- Holds the nut of one seam screw inside a moulded plastic body, and keeps water that follows the screw out of the body.
- Datum: screw axis at the seam plane; x points out through the wall, z up (mm).
- Wall: at the seam, inner face at x 5.9 and outer at x 8. Going down, the inner face leans 0.6 degrees toward -x. At z -6.2 the outer face is at x 7.9 on the two end walls, 7.6 on the two side walls and 8.4 at the four corners. A slot 12 wide runs through it from z -4.2 to -10. At four of eight places the slot runs 27 degrees off square.
- Screw: M4, tip at z -13. Nut: 7 across flats, 3.2 high, put in from outside through the slot.
- O-ring on the screw: 5 bore, 1.5 cord, pressed from above by a flat face at z 0.
- A foam cord passes along the wall's rim, down to z -1.4.
- Load: the tightened screw pulls the nut upward and tries to turn it.
- 800 a year, outdoors.

Adhesive alone should not take the screw's pull. A tongue 2 mm high therefore reaches into the top of the wall's slot and hooks under the wall. It stops 0.3 short of the outer face at the end walls and 0.8 short at the corners, and ends flush with it at the side walls. Its sides taper so that it also enters the slanting slots.

Below the tongue, a slot 3.8 high guides the nut in. It narrows from 12 to 7.3 mm, which stops a 7 mm nut from turning.

The screw hole is 14 deep and closed at the bottom, 1 mm beyond the screw's tip, so water entering by the nut slot stays in the block. A seat 1.2 deep squeezes the O-ring by 20%. A step 1.4 deep lets the foam cord run past.

Tongue, crossing slot and blind hole would need slides in a mould. Printed in PA12 powder they need no tool, which suits 800 small pieces a year.

The part in build123d (millimetres):

```python
"""Nut block. Hooked into a slot of the shell and sealed to the wall behind it; its top is z = 0 and it opens toward +x."""

import math
from build123d import *

SEAM_Z = 248.5
WALL = 2.5
DRAFT = 0.6  # on the upright walls
LEAN = math.tan(math.radians(DRAFT))
LIP_INSET = WALL + 0.25
SEAM_REBATE = 1.4
SEAM_INSET = 8
NUT_SLOT_W, NUT_SLOT_H, NUT_SLOT_Z = 12, 3.8, 242.3  # height of the nut slot's roof, from the same zero as SEAM_Z
BLOCK_W, BLOCK_H, BLOCK_BACK, BLOCK_FACE = 18, 15.5, 6.5, 5.9  # behind each slot
HOOK_H = 2  # each block's tongue hooks under the wall above its slot, which so takes the screw's pull
SCREW_RING_SEAT = (8.4, 1.2)
CLEAR = {2: 2.4, 2.5: 2.7, 3: 3.4, 4: 4.5, 5: 5.5, 6: 6.6}  # clearance holes
DOWN = (Align.CENTER, Align.CENTER, Align.MAX)


def outline(points, radius=0, grow=0):
    """A sketch through points, grown all round, with rounded corners."""
    anticlockwise = sum(a[0] * b[1] - a[1] * b[0] for a, b in zip(points, [*points[1:], points[0]])) > 0
    with BuildSketch() as shape:
        Polygon(*(points if anticlockwise else points[::-1]), align=None)
        if grow:
            offset(amount=grow, kind=Kind.INTERSECTION)
        if radius:
            fillet(shape.vertices(), radius)
    return shape.sketch


half_slot = [(SEAM_INSET, NUT_SLOT_W / 2), (BLOCK_FACE - 1, NUT_SLOT_W / 2), (2.1, 3.65), (-2.1, 3.65)]  # narrows to an M4 nut
half_hook = [(SEAM_INSET - 0.4, NUT_SLOT_W / 2 - 0.5), (BLOCK_FACE - 0.5, NUT_SLOT_W / 2 - 1.6)]  # also suits the corners' slanting slots
with BuildPart() as block:
    extrude(Plane.XZ * outline([(-BLOCK_BACK, 0), (BLOCK_FACE, 0), (BLOCK_FACE - BLOCK_H * LEAN, -BLOCK_H), (-BLOCK_BACK, -BLOCK_H)]), amount=BLOCK_W / 2, both=True)
    fillet(block.edges().filter_by(Axis.Z).group_by(Axis.X)[0], 4)
    extrude(Pos(0, 0, NUT_SLOT_Z - SEAM_Z) * outline([*half_hook, *[(x, -y) for x, y in half_hook[::-1]]]), amount=HOOK_H)
    extrude(Pos(0, 0, NUT_SLOT_Z - SEAM_Z) * outline([*half_slot, (-4.2, 0), *[(x, -y) for x, y in half_slot[::-1]]]), amount=-NUT_SLOT_H, mode=Mode.SUBTRACT)
    CounterBoreHole(CLEAR[4] / 2, SCREW_RING_SEAT[0] / 2, SCREW_RING_SEAT[1], BLOCK_H - 1.5)
    with Locations((SEAM_INSET, 0)):
        Box(2 * LIP_INSET, BLOCK_W, SEAM_REBATE, align=DOWN, mode=Mode.SUBTRACT)  # the seam's seal runs past

result = block.part
```
